Right-handed propeller for the starboard thruster of a small survey boat; 300 a year.

Distances are from the drive pin's centre, forward positive:

- Shaft 7.94 mm across. The drive pin, 3 × 16 mm, goes through it and is fitted before the propeller, which slides on from astern.
- A 15 mm washer is clamped to a shoulder of the shaft at -12.2 mm and keeps the propeller on.
- Ahead is the motor's fixed nose, 26 mm across, from +3 mm. It widens to 46 mm at +11 mm.
- The surrounding passage is at least 75.5 mm across from -7 mm forward, and narrows behind that.
- 7,200 rpm both ways, up to 1.06 N m. About 140 N of thrust is expected at rest.
- The boat must reach 5 m/s.
- Fresh and salt water, with sand and some weed.

At 120 turns a second a pitch of 66 mm advances 7.9 m/s, which leaves slip above 5 m/s. The diameter is 74 mm, 0.8 mm clear of the passage all round.

Powder-printed PA12 suits 300 twisted shapes a year without a mould, and doesn't corrode. Three blades share the thrust, 47 N each. Acting about 11 mm outside the hub, that would bend a root 3.8 mm thick to roughly 25 MPa. The blades meet the hub in a sharp corner, which raises the peak there about 1.7 times, to some 43 MPa, close to the 48 MPa or so at which printed PA12 breaks. A 1.5 mm fillet would bring that down to about 30 MPa. The roots are about 4.7 mm thick instead, which does slightly better with the corner left sharp: 43 × (3.8 / 4.7)² = 28 MPa. Fatigue at that level needs an endurance test. The blades thin to about 2.4 mm at the tip.

The pin lies in a slot open forward. It turns the hub at about 7 MPa on the nylon and also takes the thrust ahead. The hub ends 0.2 mm short of the washer, so the nut never clamps plastic that would creep.

The hub swells forward to 44 mm, in line with the motor. Its hollow front covers the fixed nose with 1 mm to spare, which makes it harder for line to reach the shaft.

The part in build123d (millimetres):

```python
"""Starboard propeller: x runs forward along the shaft, with the drive pin's centre at x = 36."""

import math
from build123d import *

DUCT_X = (48, 65, 124, 146)  # aft end, shoulder, parting line, forward end
PRINT_FIT = 0.2
POD_D = 46
HOUSING_NOSE = 26
LAND_D = 7.9
PIN_X, PIN = 36, (3, 16)
PROP_D, PROP_PITCH, PROP_BLADES = 74, 66, 3  # at 7200 rpm it takes 0.9 N m and gives 140 N at rest, and takes 0.7 N m at 6 m/s
BLADE = [(12, 16, 6.6), (20, 19, 5.6), (28, 21, 3.4), (40, 22, 1.6)]  # radius, chord, thickness before blade() adds 0.6 and rounds the crests: 4.7 is left at the hub, for the sharp corner there
PROP_HUB_X = (24, 37.5, 46)  # aft face, floor of the cup, rim


def polygon(corners, grow=0):
    """A face from its corners (x, y) or (x, y, radius)."""
    face = Face(Wire.make_polygon([c[:2] for c in corners]))
    face = face if face.normal_at().Z > 0 else Face(Wire.make_polygon([c[:2] for c in corners[::-1]]))
    for x, y, r in (c for c in corners if len(c) > 2 and c[2]):
        face = face.fillet_2d(r, [face.vertices().sort_by_distance((x, y, 0))[0]])
    return Face(face.outer_wire().offset_2d(grow)) if grow else face


def outline(half, grow=0):
    """A face that is symmetric about the x axis, from the corners (x, y, radius) of one half."""
    return polygon([(x, -y, r) for x, y, r in half] + [c for c in half[::-1] if c[1]], grow)


def bore(d, depth=20):
    """A plain hole from a little above a face down into it."""
    return Solid.make_cylinder(d / 2, depth + 2, Plane.XY.offset(-depth))


def along(x):
    """A place on the x axis, with z pointing forward."""
    return Location((x, 0, 0), (0, 90, 0))


def lathed(points):
    """A solid of revolution about x, from its half section (x, radius)."""
    return Solid.revolve(polygon(points), 360, Axis.X)


def sleeve(x0, x1, inner, outer):
    return lathed([(x0, inner / 2), (x1, inner / 2), (x1, outer / 2), (x0, outer / 2)])


def blade():
    """One right-hand blade on a helix of even pitch, thinning to its tip."""
    rings = []
    for r, chord, thick in BLADE:
        slope = math.atan2(PROP_PITCH, 2 * math.pi * r)
        section = Plane((PROP_HUB_X[2] - 7.6, 0, r), x_dir=(math.sin(slope), -math.cos(slope), 0), z_dir=(0, 0, 1))
        rings.append(section * outline([(-chord / 2, 0.45, 0), (0, thick / 2 + 0.3, chord), (chord / 2, 0.45, 0)]).outer_wire())
    return Solid.make_loft(rings) & sleeve(0, DUCT_X[1], 2, PROP_D)


aft, floor, rim = PROP_HUB_X
with BuildPart() as prop:
    add(lathed([(aft, 0), (aft, 10, 2), (floor - 2, 19.5, 25), (rim, POD_D / 2 - 1), (rim, 0)]))
    add([Rot(360 * k / PROP_BLADES, 0, 0) * blade() for k in range(PROP_BLADES)])
    add([sleeve(floor, rim + 1, 1, HOUSING_NOSE + 2), along(rim) * bore(LAND_D + PRINT_FIT, rim)], mode=Mode.SUBTRACT)
    with Locations((PIN_X - PIN[0] / 2, 0, 0)):  # slot for the drive pin
        Box(PIN[0] + 1, PIN[0] + PRINT_FIT, PIN[1] + 1, align=(Align.MIN, Align.CENTER, Align.CENTER), mode=Mode.SUBTRACT)

result = prop.part
```
